- Fixes a flat tile to the side of a beam in a building-block toy.
- Datum: the grid plane between beam and tile. The beam lies from 0.1 to 7.9 mm behind it, with a 4.9 mm hole that has counterbores of 6.2 mm, 0.8 mm deep, at both ends.
- In front, the tile closes on a standard stud, 4.8 mm across and 1.7 mm high.
- The tile must sit close to the beam.
- A child pushes it in and pulls it out many times, with less than 20 N.
- Used by the dozen: 960,000 a year.

One end has to snap into a beam and the other has to be a stud. The snap end is a 4.8 mm shank with a bead 5.5 mm across at its tip, which opens into the far counterbore. A 5.9 mm collar, 0.8 mm thick, sinks into the near one and ends at the grid plane, so the tile sits only 0.1 mm off the beam.

The child's force decides how soft the tip is. A 3.2 mm bore and a 1 mm slot split it into two halves, and the slot widens to 1.8 mm toward its root to soften them further. The bead is ramped both ways. I estimate 10 N in and 13 N out, to be tested. Four ribs, 4.99 mm across, take up the play in the hole.

Acetal stands the repeated bending. The pin is moulded lying down, with one slide for the bore and the gate on the stud's top, hidden by the tile.

CAD program (build123d, mm):

```python
"""Stud pin. A friction pin toward -x with a stud on its collar: it takes a tile."""

import math
from functools import cache
from build123d import *

PITCH = 8
BEAM_T = 7.8
CBORE_H = 0.8
LEAD = 0.3  # lead-in chamfer round the stud's top
PIN = 4.8
PIN_BORE = 3.2
COLLAR = 5.9
BEAD = 5.5
PIN_SLOT = 1.0
PIN_SLOT_L = 6.7
PIN_WINDOW, PIN_WINDOW_L = 1.8, 4.8  # the slot widens toward its root
PIN_RIBS, PIN_RIB_R = 4.99, 0.5  # across a pin's four friction ribs
STUD = 4.8
STUD_H = 1.7
DRAFT = 0.6
SLOPE = math.tan(math.radians(DRAFT))
HALF = BEAM_T / 2


def turned(*points):
    """A solid of revolution about z, from (radius, z) corners."""
    with BuildPart() as part:
        with BuildSketch(Plane.XZ):
            with BuildLine():
                Polyline(*points, close=True)
            make_face()
        revolve(axis=Axis.Z)
    return part.part


@cache
def stud(bore=0):
    """A stud on z = 0, with a lead-in round its top."""
    return turned((bore / 2, 0), (STUD / 2, 0), (STUD / 2, STUD_H - LEAD), (STUD / 2 - LEAD, STUD_H), (bore / 2, STUD_H))


def pin_end(layers, window=True):
    """From a pin's collar along +x: a shank with four friction ribs, and a bead on each half of its tip.

    The bead is ramped both ways, and a window softens the halves, so that a child can take the kit apart: in at about 10 N, out at about 13 N, bending each half by 1.4 %.
    """
    end, aside = layers * PITCH, (BEAD - PIN) / 2
    bead = turned((0, end - 0.89), (PIN / 2 - 0.29, end - 0.89), (PIN / 2, end - 0.6), (PIN / 2, end - 0.55), (PIN / 2 - aside, end - 0.1), (0, end - 0.1))
    with BuildPart() as part:
        add(turned((0, 0), (COLLAR / 2, 0), (COLLAR / 2, CBORE_H), (PIN / 2, CBORE_H), (PIN / 2, end - 0.7), (PIN / 2 - 0.4, end - 0.2), (0, end - 0.2)), rotation=(0, 90, 0))
        with BuildSketch(Plane.YZ.offset(CBORE_H)):
            with PolarLocations(PIN_RIBS / 2 - PIN_RIB_R, 4, start_angle=45):
                Circle(PIN_RIB_R)
        extrude(amount=end - 0.58 - CBORE_H)
        for y in (aside, -aside):
            add(Location((0, y, 0), (0, 90, 0)) * bead)
        with BuildSketch():
            with Locations((end, 0)):
                SlotOverall(2 * PIN_SLOT_L, PIN_SLOT)
            if window:
                with Locations((end - PIN_SLOT_L - 0.1 + PIN_WINDOW_L / 2, 0)):
                    SlotOverall(PIN_WINDOW_L, PIN_WINDOW)
            if layers > 1:  # not in this pin: in a longer one, through two beams, a second slot lets the ribs give in the beam next to the collar
                with Locations((4.4, 0)):
                    SlotOverall(6.2, PIN_SLOT)
        extrude(amount=HALF, both=True, mode=Mode.SUBTRACT)
    return part.part


def pin_bore(back, front):
    """The hollow of a pin, drafted from its tip at x = back toward x = front."""
    return Rot(0, 90, 0) * turned((0, back), (PIN_BORE / 2, back), (PIN_BORE / 2 - SLOPE * abs(front - back), front), (0, front))


with BuildPart() as part:
    add(pin_end(1), rotation=(0, 0, 180))
    add(stud(), rotation=(0, 90, 0))
    add(pin_bore(-PITCH, 0), mode=Mode.SUBTRACT)

result = part.part
```
